- Carries two water tanks (47 kg full) in a cleaning robot. Datum: floor under the drive axle; x right, y forward, z up, mm.
- Tank floors: z 474. Sumps, 70 across, 12 deep: (-45,-8), (-125,-45), (-75,250), (125,370), (-82,335).
- Four posts, 25 wide: inner faces x ±185, middles y 92 and 305. M5 bolts at z 426 and 444; supporting pins' tops at z 415.
- Lift actuator's bracket below: M8 at (0,245), 600 N up or down. The tank's floor is hollowed over it: 16 high, 48 across at the foot, 24 at the top.
- Hoses pass at (±205,45), up to 38 across; the left one swings out sideways.
- Isolator and strainer, 40 across: (±214,-20), M4 at y ±30 from there. Sensor box: M4 at (±53,400).
- Battery strap: M5 at (20,-14), (80,-14). Cable grommets, 48: (±215,195).
- M4 cover screws on the given skin: rear x ±190 z 531, x -20 z 545; sides y 5 and 260 z 440; front y 375 z 510.
- Door sockets, 14 holes: (±252,122,447), axis 35° above rearward.
- Damp; 300 yearly.

The worst load is the actuator's 600 N at mid-span together with 460 N of tanks and water. Over the 370 mm between posts that is 600 × 370/4 + 460 × 370/8 = 77 N·m. Counting only a 300 mm wide strip of 5 mm plate, the stress is 62 MPa, and about 80 MPa where two sump holes halve that strip. S355 takes both easily.

The plate is laser cut and bent, so that fifteen tabs come from the same sheet. Four flanges run down the posts and end at z 415. The shelf therefore lands on the pins and stands by itself while its bolts go in. Each flange has 0.5 mm of play to its post. Nine tabs, 20 mm wide, lie parallel to the covers, so their pressed-in standoffs meet the skin squarely. Two more hold the door's sockets.

5 mm is thick enough to tap M4 and M5 directly, so only the actuator's M8 needs a nut under a tank. The sump holes are 75 mm, 2.5 mm clear all round. The hoses pass in bays that are open to the side, since a closed hole would trap the drain hose. Powder coat keeps off the damp.

The part in build123d (millimetres):

```python
"""Tank shelf."""

import functools
import math
from bisect import bisect
from itertools import accumulate
from build123d import *

BODY = (
    (170, -160, 170, 547, 286, 3.1), (300, -167, 300, 536, 283, 3.1), (420, -168, 420, 524, 279, 3.0),
    (540, -164, 540, 508, 273, 2.9), (660, -142, 660, 488, 266, 2.8), (812, -108, 812, 452, 254, 2.6),
    (918, -70, 918, 418, 240, 2.5), (958, -52, 958, 402, 232, 2.5), (981, -28, 990, 380, 224, 2.5),
    (992, 2, 1010, 350, 212, 2.5), (998, 32, 1025, 306, 192, 2.6), (1003, 56, 1032, 262, 166, 2.7),
    (1006, 72, 1032, 234, 140, 2.8),
)
SKIRT = (
    (20, -184, 20, 564, 304, 3.7), (130, -181, 130, 561, 301, 3.7), (165, -179, 165, 559, 299, 3.6),
    (182, -171, 182, 552, 293, 3.5), (190, -158, 190, 542, 284, 3.4), (192, -145, 192, 530, 274, 3.3),
)
CORNER, WIDEST, REAR_BOW, FRONT_BOW = 0.28, 0.6, 0.12, 0.36  # the plan, in parts of its length
WALL = 3
COVER_SEAM = ((-200, 585, 0), (30, 437, 200), (176, 417, 0))
DOOR_RISE = 35
RIDGE_DROP, RIDGE_RAMP, RIDGE_DEPTH = 24, 40, 9  # the lower cover falls back under its top edge
RECESS = (280, 78, 293, -143)  # width, height, middle z, y of its floor
SCOOP_FOOT, SCOOP_DEEPEST, SCOOP_BROW, SCOOP_DEPTH, SCOOP_HALF = 680, 826, 872, 30, (82, 102)
SPLASH_SCREW_Z = 66
SIDE_SKIRT_YS, SIDE_SKIRT_Z = (74, 335), 138  # where the side skirts are fixed, clear of the debris box and the roller
SIDES = (-1, 1)
CLEAR = {3: 3.4, 4: 4.5, 5: 5.5, 6: 6.6, 8: 9, 10: 11}  # clearance holes
UP = (Align.CENTER, Align.CENTER, Align.MIN)


@functools.cache
def ring_sizes(rows, run):
    """The sizes of the ring at run along the profile (its height, below the shoulder), on curves that never overshoot the rows."""
    steps = [max(abs(v - u) for u, v in zip(a, b)) for a, b in zip(rows, rows[1:])]
    runs = list(accumulate(steps, initial=rows[0][0]))
    rates = [[(v - u) / h for u, v in zip(a, b)] for a, b, h in zip(rows, rows[1:], steps)]
    slopes = [rates[0], *([2 * p * q / (p + q) if p * q > 0 else 0 for p, q in zip(a, b)] for a, b in zip(rates, rates[1:])), rates[-1]]
    k = min(max(bisect(runs, run) - 1, 0), len(steps) - 1)
    t, h = (run - runs[k]) / steps[k], steps[k]
    return [(1 + 2 * t) * (1 - t) ** 2 * a + t * (1 - t) ** 2 * h * p + t * t * (3 - 2 * t) * b + t * t * (t - 1) * h * q
            for a, b, p, q in zip(rows[k], rows[k + 1], slopes[k], slopes[k + 1])]


def top_run(rows):
    return rows[0][0] + sum(max(abs(v - u) for u, v in zip(a, b)) for a, b in zip(rows, rows[1:]))


def ease(t):
    return (1 - math.cos(math.pi * min(max(t, 0), 1))) / 2


def ridge(x, y, z):
    """How far the lower cover's field lies ahead of the skin."""
    (y0, z0, _), (y1, z1, _) = COVER_SEAM[:2]
    below = z0 + (y - y0) * (z1 - z0) / (y1 - y0) - z
    return RIDGE_DEPTH * ease((below - RIDGE_DROP) / RIDGE_RAMP) * ease((60 - y) / 120) * (1 - 0.6 * ease((330 - z) / 130))


def scoop(x, y, z):
    """The hollow under the oblique camera's brow."""
    up = (z - SCOOP_FOOT) / (SCOOP_DEEPEST - SCOOP_FOOT)
    half = SCOOP_HALF[0] + (SCOOP_HALF[1] - SCOOP_HALF[0]) * up
    return -SCOOP_DEPTH * ease(up) * ease((SCOOP_BROW - z) / (SCOOP_BROW - SCOOP_DEEPEST)) * ease((half + 26 - abs(x)) / 44) * (y > 300)


def skin_point(rows, run, turn, dent):
    """turn: 0 in the middle of the rear, 0.5 on the right, 1 in front."""
    z0, y0, z1, y1, half, n = ring_sizes(rows, run)
    turn = (turn + 1) % 2 - 1
    t = abs(turn)
    if 1 / 3 < t < 2 / 3:
        across, along = 1, CORNER + (1 - 2 * CORNER) * (3 * t - 1)
    else:
        s, c = math.sin(min(t, 1 - t) * 1.5 * math.pi), abs(math.cos(min(t, 1 - t) * 1.5 * math.pi))
        r = (s ** n + c ** n) ** (-1 / n)
        across, along = r * s, CORNER * (1 - r * c) if t < 0.5 else 1 - CORNER * (1 - r * c)
    across *= 1 - (REAR_BOW if along < WIDEST else FRONT_BOW) * (along - WIDEST) ** 2
    x, y, z = math.copysign(half * across, turn), y0 + (y1 - y0) * along, z0 + (z1 - z0) * along
    return Vector(x, y + (dent(x, y, z) if dent else 0), z)


@functools.cache
def skin_place(rows, run, turn, dent):
    """A point of the skin and its outward normal."""
    p = skin_point(rows, run, turn, dent)
    return p, (skin_point(rows, run, turn + 1e-4, dent) - p).cross(skin_point(rows, run + 0.05, turn, dent) - p).normalized()


@functools.cache
def skin(rows, first, last, depth=0.0, dent=None, start=1):
    """The solid inside the skin, depth under its surface, lofted through rings from run first to run last."""
    last = min(last, top_run(rows))
    count = round((last - first) / (11 if dent else 16 if last == top_run(rows) and rows is BODY else 9 if rows is SKIRT else 45))
    fine = {ridge: lambda k: 8 <= k < 40, scoop: lambda k: 20 <= k < 28}.get(dent, lambda k: False)
    turns = [(k + j / n) / 24 for k in range(48) for n in [(2 if dent is ridge else 4) if fine(k) else 1] for j in range(n)]
    rings = []
    for k in range(count + 1):
        run = first + (last - first) * k / count
        points = [p - n * depth for p, n in (skin_place(rows, run, start + t, dent) for t in turns)]
        if k in (0, count):  # the end rings are flat
            z0, y0, z1, y1, *_ = ring_sizes(rows, run)
            normal = Vector(0, z0 - z1, y1 - y0).normalized()
            level = normal.dot(Vector(0, y0, z0)) - (depth if run >= top_run(rows) - 1e-6 else 0)
            points = [p - normal * (normal.dot(p) - level) for p in points]
        rings.append(Wire([Edge.make_spline(points, periodic=True, parameters=[*turns, 2])]))
    return Solid.make_loft(rings)


def recessed(body, depth):
    """The body less the long recess of the lower cover."""
    width, height, z, floor = RECESS
    with BuildPart() as pocket:
        for out, grow in ((0, -11), (28, 8)):
            with BuildSketch(Plane.XZ.offset(out - floor - depth)):
                with Locations((0, z)):
                    SlotOverall(width + 2 * grow + 1.06 * depth, height + 2 * grow + 1.06 * depth)
        loft()
        fillet(pocket.faces().sort_by(Axis.Y)[-1].edges(), 8 + depth)
    cut = (body - pocket.part).solid()
    rim = max(cut.faces(), key=lambda f: f.area).inner_wires()[0]
    return cut.fillet(8 - depth, rim.edges())


@functools.cache
def body_of(zone, depth=0.0):
    """The solids that the covers are cut from."""
    if zone == "lower":
        return recessed(skin(BODY, 175, 600, depth, ridge), depth)
    return {"middle": lambda: skin(BODY, 170, 950, depth), "front": lambda: skin(BODY, 170, 830, depth, None, 0),
            "hood": lambda: skin(BODY, 750, math.inf, depth), "mask": lambda: skin(BODY, 560, math.inf, depth, scoop, 0),
            "rear skirt": lambda: skin(SKIRT, 20, math.inf, depth), "front skirt": lambda: skin(SKIRT, 20, math.inf, depth, None, 0)}[zone]()


@functools.cache
def on_skin(zone, x, y, z):
    """The plane that touches the outside at a place. Of x, y and z, one is "+" or "-": the side it is sought from."""
    way = Vector(*((1 if v == "+" else -1) if isinstance(v, str) else 0 for v in (x, y, z)))
    start = Vector(*(0 if isinstance(v, str) else v for v in (x, y, z)))
    point, normal = max(body_of(zone).find_intersection_points(Axis(start, way)), key=lambda hit: hit[0].dot(way))
    normal *= math.copysign(1, normal.dot(way))
    return Plane(point, x_dir=Vector(0, 0, 1).cross(normal) if abs(way.Z) < 1 else Vector(0, 1, 0).cross(normal), z_dir=normal)


def side(s):
    return "+" if s > 0 else "-"


def region(*corners):
    """A face in the side view through corners (y, z) or (y, z, radius)."""
    with BuildSketch() as s:
        Polygon(*(c[:2] for c in corners), align=None)
        for c in corners:
            if len(c) > 2 and c[2]:
                fillet(s.vertices().sort_by_distance(c[:2])[0], c[2])
    face = s.sketch.face()
    return face if face.normal_at().Z > 0 else -face


def both_sides(zone, *places):
    return [(zone, side(s), y, z) for y, z in places for s in SIDES]


COVER_SCREWS = {
    "Lower cover": {"Tank shelf": [("lower", x, "-", z) for x, z in ((-190, 531), (-20, 545), (190, 531))] + both_sides("lower", (5, 440)),
                    "Chassis": both_sides("lower", (34, 235))},
    "Rear panel": {"Head plate": [("middle", s * 101, "-", 900) for s in SIDES] + both_sides("middle", (52, 865))},
    "Side shell": {"Chassis": both_sides("middle", (150, 235), (302, 235)), "Tank shelf": both_sides("middle", (260, 440)),
                   "Top shelf": both_sides("middle", (190, 760))},
    "Front shell": {"Chassis": both_sides("front", (368, 235)), "Tank shelf": both_sides("front", (375, 510))},
    "Hood": {"Head plate": both_sides("hood", (135, 890), (200, 872))},
    "Mask": {"Top shelf": both_sides("mask", (364, 838)), "Head plate": both_sides("mask", (262, 892))},
    "Right skirt": {"Chassis": [("rear skirt", "+", y, SIDE_SKIRT_Z) for y in SIDE_SKIRT_YS]},
}
SKIRT_STUDS = [("rear skirt", "-", y, SIDE_SKIRT_Z) for y in SIDE_SKIRT_YS]  # the left skirt pulls off by hand, for the debris box and the roller


def stud_planes():
    return [on_skin(*spot) for spot in SKIRT_STUDS]


X = Vector(1, 0, 0)
Z = Vector(0, 0, 1)
HERE = [Location()]
STANDOFF_D = {3: 4.2, 4: 7.1}


def place(x, y, z, way=Z, across=None):
    """Where a copy or a hole stands, with its own z axis along way."""
    return Location(Plane((x, y, z), x_dir=across, z_dir=way))


def grid(dx, dy, z=0):
    return [Pos(i * dx / 2, j * dy / 2, z) for i in SIDES for j in SIDES]


def on_skin_at(planes, z=0):
    return [Location(plane.offset(z)) for plane in planes]


def rod(d, z0, z1, at=HERE, mode=Mode.ADD):
    with Locations(*(a * Pos(Z=z0) for a in at)):
        Cylinder(d / 2, z1 - z0, align=UP, mode=mode)


def bore(d, z0, z1, at=HERE):
    rod(d, z0, z1, at, Mode.SUBTRACT)


def block(xs, ys, zs, radius=0, at=HERE, mode=Mode.ADD):
    """A box between limits, with rounded upright edges."""
    for a in at:
        with BuildSketch(Plane(a * Pos(sum(xs) / 2, sum(ys) / 2, zs[0]))) as s:
            RectangleRounded(xs[1] - xs[0], ys[1] - ys[0], radius) if radius else Rectangle(xs[1] - xs[0], ys[1] - ys[0])
        extrude(s.sketch, zs[1] - zs[0], mode=mode)


def pocket(xs, ys, zs, radius=0, at=HERE):
    block(xs, ys, zs, radius, at, Mode.SUBTRACT)


def both(half):
    return -half, half


def slab(plane, thickness, *corners, mode=Mode.ADD):
    """An outline of corners (u, v) or (u, v, radius), extruded from a plane."""
    extrude(plane * region(*corners), thickness, plane.z_dir, mode=mode)


def symmetric(*half):
    return [*half, *((-c[0], *c[1:]) for c in reversed(half))]


def folded(plane, t, width, *corners, radius=None):
    """A strip of sheet along the corners of its middle line, width wide about the plane. The inside radius is t, unless one is given."""
    radius = radius or t
    points = [Vector(c) for c in corners]
    ways = [(b - a).normalized() for a, b in zip(points, points[1:])]
    faces = {s: [] for s in SIDES}
    for point, a, b in zip(points, [ways[0], *ways], [*ways, ways[-1]]):
        mitre, turn = Z.cross(a + b) / (1 + a.dot(b)), a.cross(b).Z
        for s in SIDES:
            faces[s].append((*tuple(point + mitre * s * t / 2)[:2], 0 if a is b else radius if turn * s > 0 else radius + t))
    slab(plane.offset(-width / 2), width, *faces[-1], *reversed(faces[1]))


PLATE_T, PLATE_R, CLIP_T = 5, 7.5, 4  # S355 plate and the radius inside its bends
LEVELS = {"Chassis": (171, PLATE_T), "Tank shelf": (469, PLATE_T), "Top shelf": (799, PLATE_T), "Head plate": (923, PLATE_T)}  # underside, thickness
CHASSIS_Z, TANK_SHELF_Z, TOP_SHELF_Z, HEAD_PLATE_Z = (z for z, _ in LEVELS.values())
FLOOR_Z, TANK_Z, BOARDS_Z, HEAD_Z = (z + t for z, t in LEVELS.values())
POST = 25
POST_WALL = 3
FRAME_X = 185
FRAME_YS = (92, 305)
SHELF_BOLT_Z = {"Tank shelf": (426, 444), "Top shelf": (828, 846), "Head plate": (882, 900)}
SHELF_PLAY = 0.5
TAB_W = 20
TAB_END = 11
SKIRT_TAB_W = 30
WAYS = {"Chassis": (34, [(-180, -60), (180, -60), (-150, 362), (166, 412), (-166, 412)]),  # cable holes: diameter, places
        "Tank shelf": (48, [(-215, 195), (215, 195)]), "Head plate": (48, [(0, 160)])}
CATCH_HOLE, CATCH_TAB_W, STUD_STAND = 14, 26, 13  # rubber sockets in tabs take the ball studs of the door and of the left skirt
DOOR_WAY = Vector(0, -math.cos(math.radians(DOOR_RISE)), math.sin(math.radians(DOOR_RISE)))
DOOR_CATCHES = {"Top shelf": (150, -66, 779), "Tank shelf": (252, 122, 447)}  # the right-hand ones
LIFT_Y = 245
ROPE_AT = (-126, -103)
SUMP_D = 70
RECOVERY_YS, CLEAN_YS = (-100, 148), (154, 444)  # 18 litres up to the float's shut-off, 24 litres under the overflow
STANDPIPE_AT, DRAIN_SUMP, FILL_SUMP, FEED_SUMP, OVERFLOW_AT = (-45, -8), (-125, -45), (-75, 250), (125, 370), (-82, 335)
SIDE_HOSE_AT = (205, 45)
HOSE_BAY_R = 22  # both pass the tank shelf in open bays, so the drain hose swings out and lies lower than the sump
STRAP_X = 50
STRAP_BOLT_Y = -14
SHELF_BOLTS = {name: [place(s * (FRAME_X + POST_WALL), y, z, s * X) for s in SIDES for y in FRAME_YS for z in zs] for name, zs in SHELF_BOLT_Z.items()}
STRAP_BOLTS = [place(STRAP_X + s * 30, STRAP_BOLT_Y, TANK_SHELF_Z - CLIP_T, -Z) for s in SIDES]
FOOT_T = 4
UNITS = {
    "Contactor": ("Chassis", -195, 245, 90, (62, 0)), "Fuse holder": ("Chassis", -130, 245, 90, (70, 0)),
    "Pump": ("Chassis", 25, 385, 0, (60, 62)), "Dosing valve": ("Chassis", -5, 317, 0, (0, 44)),
    "Fill valve": ("Chassis", -218, -20, 90, (0, 44)), "Drain valve": ("Chassis", -135, -25, 180, (76, 0)),
    "Isolator": ("Tank shelf", -214, -20, 90, (60, 0)), "Strainer": ("Tank shelf", 214, -20, 90, (60, 0)),
    "Front sensor box": ("Tank shelf", 0, 400, 0, (106, 0)), "Rear sensor box": ("Chassis", -158, 135, 90, (96, 0)),
    "Lidar": ("Chassis", 0, 440, 0, (84, 0)), "Squeegee actuator": ("Chassis", *ROPE_AT, 180, (36, 46)),
    "Computer": ("Top shelf", -90, 150, 0, (164, 50)), "Servo drive": ("Top shelf", -80, 290, 0, (164, 70)),
    "Branch fuse": ("Top shelf", 26, 305, 90, (70, 0)), "Roller driver": ("Top shelf", 78, 305, 90, (104, 0)), "Safety relay": ("Top shelf", 138, 305, 90, (104, 0)),
    "Speaker": ("Head plate", -98, 280, 0, (76, 0)),
}
BEHIND_DOOR, PANEL_HOLE = ("Isolator", "Strainer"), 42  # their handle and cap stand up through the shelf, beside the recovery tank


def unit_place(name):
    plate, x, y, turn, _ = UNITS[name]
    return (Pos(x, y, TANK_SHELF_Z) * Rot(X=180) if plate == "Tank shelf" else Pos(x, y, sum(LEVELS[plate]))) * Rot(Z=turn)


def unit_holes(name):
    dx, dy = UNITS[name][4]
    return grid(dx, dy, FOOT_T) if dx and dy else [Pos(s * dx / 2, s * dy / 2, FOOT_T) for s in SIDES]


def units_on(plate):
    return [name for name, unit in UNITS.items() if unit[0] == plate]


def unit_screws(names):
    return [unit_place(name) * hole for name in names for hole in unit_holes(name)]


def cover_tabs(plate):
    """For each cover screw that a plate carries: its plane on the skin and the length of its standoff."""
    tabs = []
    for name, plates in COVER_SCREWS.items():
        for spot in plates.get(plate, []):
            long = plate == "Chassis" or (name == "Lower cover" and spot[2] == "-")
            tabs.append((on_skin(*spot), STUD_STAND + PLATE_T if name == "Right skirt" else 25 if long else 12))
    return tabs


def standoff_place(plane, length):
    return Location(plane.offset(-WALL - length - 0.05))


def catches(plate):
    """The rubber sockets that a plate carries. z = 0 is the middle of the tab, and the stud comes from +z."""
    if plate == "Chassis":
        return on_skin_at(stud_planes(), -WALL - STUD_STAND - PLATE_T / 2)
    return [place(s * x, y, z, DOOR_WAY, X) for name, (x, y, z) in DOOR_CATCHES.items() if name == plate for s in SIDES]


def bend_tabs(plate, tabs, root):
    """Tabs between reliefs, each (point on the middle of the sheet, normal, width, how far it runs on past the point). root: how far they reach back into the plate."""
    z, t = LEVELS[plate]
    strips = []
    for point, normal, width, end in tabs:
        out = Vector(normal.X, normal.Y).normalized()
        rise = Vector(-normal.Z, normal.dot(out)) * math.copysign(1, point.Z - z)
        corner = Vector(0, point.Z) - rise * ((point.Z - z - t / 2) / rise.Y)
        start = corner.X - (PLATE_R + t / 2) * math.tan(math.acos(rise.X) / 2)
        section = Plane((point.X, point.Y, 0), x_dir=out, z_dir=out.cross(Z))
        strips.append((section, width, (start - root, corner.Y), corner, Vector(0, point.Z) + rise * end))
        pocket((start - t, start + 140), both(width / 2 + t), (z, z + t), t / 2, [place(point.X, point.Y, 0, Z, out)])
    for section, width, *corners in strips:
        folded(section, t, width, *corners, radius=PLATE_R)


def add_tabs(plate, flanges=()):
    """A tab lies parallel to the cover behind each screw and stud. Those behind the side skirts run on down to the skirts' rails."""
    t = LEVELS[plate][1]
    tabs = [(plane.origin - plane.z_dir * (WALL + length + 0.05 - t / 2), plane.z_dir, TAB_W) for plane, length in cover_tabs(plate)]
    tabs += [(at.position, Plane(at).z_dir, CATCH_TAB_W) for at in catches(plate)]
    tabs = [(point, normal, *((SKIRT_TAB_W, SIDE_SKIRT_Z - SPLASH_SCREW_Z + TAB_END) if point.Z < CHASSIS_Z else (width, TAB_END))) for point, normal, width in tabs]
    bend_tabs(plate, tabs, 60 if plate == "Top shelf" else 45)
    bend_tabs(plate, [(*flange, TAB_END) for flange in flanges], 2 * t)
    if catches(plate):
        bore(CATCH_HOLE, *both(t / 2 + 1), catches(plate))
    bore(STANDOFF_D[4], -1, t + 1, [standoff_place(*tab) for tab in cover_tabs(plate)])


def post_flanges(plate):
    z, t = LEVELS[plate]
    far = max(SHELF_BOLT_Z[plate], key=lambda bolt: abs(bolt - z))
    return [(Vector(s * (FRAME_X - SHELF_PLAY - t / 2), y, far), s * X, POST) for s in SIDES for y in FRAME_YS]


def shelf_holes(plate):
    z, t = LEVELS[plate]
    if plate in SHELF_BOLTS:
        bore(5, -POST_WALL - SHELF_PLAY - t, 0, SHELF_BOLTS[plate])
    if plate in WAYS:
        bore(WAYS[plate][0], 0, t, grommet_places(plate))
    if units_on(plate):
        bore(4, -FOOT_T - t, 0, unit_screws(units_on(plate)))


def grommet_places(plate):
    return [Pos(x, y, LEVELS[plate][0]) for x, y in WAYS[plate][1]]


RECOVERY = (RECOVERY_YS, (STANDPIPE_AT, DRAIN_SUMP))
CLEAN = (CLEAN_YS, (FILL_SUMP, FEED_SUMP, OVERFLOW_AT))

through = (TANK_SHELF_Z, TANK_Z)
bay, relief = SIDE_HOSE_AT[0] - HOSE_BAY_R, FRAME_YS[0] - POST / 2 - PLATE_T  # each hose bay runs into the relief at the rear post
with BuildPart() as p:
    slab(Plane.XY.offset(TANK_SHELF_Z), PLATE_T, *symmetric((140, -112, 30), (243, -58, 20), (243, -10), (243, 20), (bay, 20, HOSE_BAY_R), (bay, relief, 5), (bay - 10, relief), (214, FRAME_YS[0]), (214, 152, 5), (265, 152), (265, 225, 10), (214, 240, 5), (214, 380, 30), (150, 432, 30)))
    add_tabs("Tank shelf", post_flanges("Tank shelf"))
    shelf_holes("Tank shelf")
    bore(SUMP_D + 5, *through, [Pos(spot) for spot in RECOVERY[1] + CLEAN[1]])
    bore(CLEAR[8], *through, [Pos(0, LIFT_Y)])
    bore(PANEL_HOLE, *through, [Pos(UNITS[name][1:3]) for name in BEHIND_DOOR])
    bore(5, -CLIP_T - PLATE_T, 0, STRAP_BOLTS)

result = p.part
```
